Two concentric tubes form the neck of a vacuum-insulated vessel, and their upper ends are level. The inner tube has a 320 mm bore and a 0.5 mm wall. The outer is 332 mm outside with a 3 mm wall. Design the piece that closes the vacuum gap between them at the top.

It is also a hanger: the whole inner vessel hangs from the inner tube. Air pressure on the bore pulls with 8 kN, and weight brings the total to about 9 kN, spread evenly round the tube.

A soft lid gasket, 313 mm inside and 334 mm outside, presses on the upper face. Racks pass through the bore and mustn't catch. This end stays near room temperature but meets cold vapour at every opening. Yearly need: 100.

The load decides the thickness. Nine kilonewtons round a 1,007 mm circumference is about 9 N/mm. It hangs 2.75 mm inside the outer tube's inner edge, so the bending moment is 25 N mm per mm. A 1.5 mm plate sees 6 × 25 / 1.5² = 67 MPa. At 0.8 mm it would be 234 MPa, beyond the yield of 304.

The ring is flat, with the inner tube's 320 mm bore and the outer tube's 332 mm outside. No edge stands into the racks' way, and both welds are edge welds that can be reached from outside. Its 6 mm of width gives the gasket a level seat.

Stainless 304 suits the welds and the damp. A flat ring comes straight off the laser, with no forming. Keeping it thin also helps the weld to the 0.5 mm tube, which a heavy flange would rob of heat.

CAD program (CadQuery, mm):

```python
"""Neck ring."""

import cadquery as cq

NECK_BORE = 320
NECK_RING_T = 1.5
OUTER_NECK_D = 332

result = (
    cq.Workplane("XY")
    .circle(OUTER_NECK_D / 2)
    .circle(NECK_BORE / 2)
    .extrude(NECK_RING_T)
)
```
